This is one half of a hollow mast, welded along the middle of the front to its mirror image. A carriage runs inside and reaches out at the rear.

From the mast's middle plane and its foot flange:
- Length to the top plate: 1,812 mm; that plate is 246 mm square and is welded on top
- A 50 mm channel rail is welded inside the side wall, its centre 55 mm from the rear face
- The carriage's arm leaves at the rear, its outer face 80 mm from the middle plane; a fixed guard ends at 62 mm, and the slot may be 20 mm wide at most
- Hands must reach inside from the front near the foot, at mid-height and near the top
- A front cover, 152 mm wide, is held by M5 screws
- Bending at the foot: 500 Nm
- 300 a year

The half must be straight, stiff and open to hands. It is laser-cut from 3.04 mm S235 and folded twice over a radius punch, along its full length. Two long bends replace two welded corners, and the 25 mm inside radius leaves no sharp corner. The laser does leave sharp edges at the windows and the lip, so the blank is deburred on both faces before it is folded.

The outside is 125 mm from the middle plane, so the top plate's edge sits 2 mm inside it and leaves a ledge for the weld. At the rear a lip turns in to 82 mm. That clears the carriage's arm by 2 mm, makes the slot 20 mm and stiffens the free edge.

Three windows reach 55 mm from the seam. With the other half they open 110 mm, and the cover hides them and nearly all of the seam. Five holes at 66 mm take pressed-in M5 nuts. These outlast the four threads that the sheet could give, as the cover comes off whenever hands must reach inside.

The flat side wall alone gives 3.04 x 194²/6 = 19,000 mm³, so 500 Nm makes 26 MPa.

CAD program (build123d, mm):

```python
"""Right column. z runs up from the ground, so the half stands on its foot flange at z = 649.53.
x runs rearward from the machine's rear axle, with the mast's centre at x = 40; the middle plane is y = 0.
With s = -1 the program draws the left half, which also has the control panel's holes."""

import math
from build123d import *

T2 = 1.9
T3 = 3.04
T5 = 4.76
T6 = 6.35
T10 = 9.53
BEND_R = {T2: 2.5, T3: 4, T5: 6, T6: 10}
CLEAR = {3: 3.4, 4: 4.5, 5: 5.5, 6: 6.6, 8: 9, 10: 11, 12: 13}  # clearance holes
CLINCH_HOLE = 6.4  # for an M5 self-clinching nut
GROMMET_D = 28
MAST_X, MAST_HALF, MAST_R, MAST_LIP, MAST_TOP = 40, 125, 25, 82, 2462
MAST_FRONT = MAST_X - MAST_HALF
MAST_REAR = MAST_X + MAST_HALF
SPLIT = 640
COVER_SCREWS = [(s * 66, z) for z in range(690, 2420, 430) for s in (1, -1)]
MAST_VENT = (27, 832)
WINDOWS = [(700, 960), (1130, 1570), (2150, 2405)]
PANEL_Z = 1345
PANEL_POSTS = [(x, y) for x in (-40, 40) for y in (-147.5, 147.5)]
PANEL_CABLE_Z = 1305
X, Y, Z = Vector(1, 0, 0), Vector(0, 1, 0), Vector(0, 0, 1)
CUT = Mode.SUBTRACT


def shifted(points, by):
    return [(u + by[0], v + by[1], *rest) for u, v, *rest in points]


def rect(u0, u1, v0, v1, r=0):
    return [(u0, v0, r), (u1, v0, r), (u1, v1, r), (u0, v1, r)]


def across(axis, at):
    """The sketch plane square to an axis. Its coordinates are the two other axes, in the order x, y, z."""
    return {"x": Plane.YZ.offset(at), "y": Plane.XZ.offset(-at), "z": Plane.XY.offset(at)}[axis]


def outline(points, plane=Plane.XY):
    """A sketch from its corners (u, v) or (u, v, radius)."""
    spots, corners, edges = [Vector(p[0], p[1]) for p in points], [], []
    for k, (spot, point) in enumerate(zip(spots, points)):
        if len(point) < 3 or not point[2]:
            corners.append([spot])
            continue
        back, on = (spots[k - 1] - spot).normalized(), (spots[(k + 1) % len(spots)] - spot).normalized()
        half = math.radians(back.get_angle(on)) / 2
        reach, sag = point[2] / math.tan(half), point[2] * (1 / math.sin(half) - 1)
        corners.append([spot + back * reach, spot + (back + on).normalized() * sag, spot + on * reach])
    for before, corner in zip(corners[-1:] + corners, corners):
        if (corner[0] - before[-1]).length > 1e-5:
            edges.append(Edge.make_line(before[-1], corner[0]))
        if len(corner) == 3:
            edges.append(Edge.make_three_point_arc(*corner))
    return plane * Face(Wire(edges))


def faces_of(line, t):
    """The two faces of a sheet bent along a line, with its thickness to the left. A corner may name its inside radius."""
    spots, near, far = [Vector(p[0], p[1]) for p in line], [], []
    lefts = [Z.cross(b - a).normalized() for a, b in zip(spots, spots[1:])]
    for point, spot, a, b in zip(line, spots, lefts[:1] + lefts, lefts + lefts[-1:]):
        turn, inside = a.cross(b).Z, point[2] if len(point) > 2 else BEND_R[t]
        radii = (0, 0) if abs(turn) < 1e-9 else (inside + t, inside) if turn > 0 else (inside, inside + t)
        other = spot + (a + b) * (t / (1 + a.dot(b)))
        near.append((spot.X, spot.Y, radii[0]))
        far.append((other.X, other.Y, radii[1]))
    return near, far


def bent(line, t):
    near, far = faces_of(line, t)
    return near + far[::-1]


def prism(axis, points, start=-3000, end=3000, mode=Mode.ADD):
    extrude(outline(points, across(axis, start)), end - start, dir={"x": X, "y": Y, "z": Z}[axis], mode=mode)


def rounds(axis, d, spots, start, end, mode=Mode.ADD):
    discs = [across(axis, start) * Pos(u, v) * Face(Wire.make_circle(d / 2)) for u, v in spots]
    extrude(discs, end - start, dir={"x": X, "y": Y, "z": Z}[axis], mode=mode)


def holes(axis, d, spots, start=-3000, end=3000):
    rounds(axis, d, spots, start, end, CUT)


s = 1

line = [(MAST_REAR, MAST_LIP), (MAST_REAR, MAST_HALF, MAST_R), (MAST_FRONT, MAST_HALF, MAST_R), (MAST_FRONT, 0)]
with BuildPart() as half:
    prism("z", bent([(x, s * y, *r) for x, y, *r in line[::s]], T3), SPLIT + T10, MAST_TOP)
    for low, top in WINDOWS:
        prism("x", rect(-55, 55, low, top, 20), mode=CUT)
    holes("x", CLINCH_HOLE, COVER_SCREWS)
    if s < 0:
        holes("y", CLEAR[5], shifted(PANEL_POSTS, (MAST_X, PANEL_Z)))
        holes("y", GROMMET_D, [(MAST_X, PANEL_CABLE_Z)])
        holes("y", 5, [MAST_VENT])

result = half.part
```
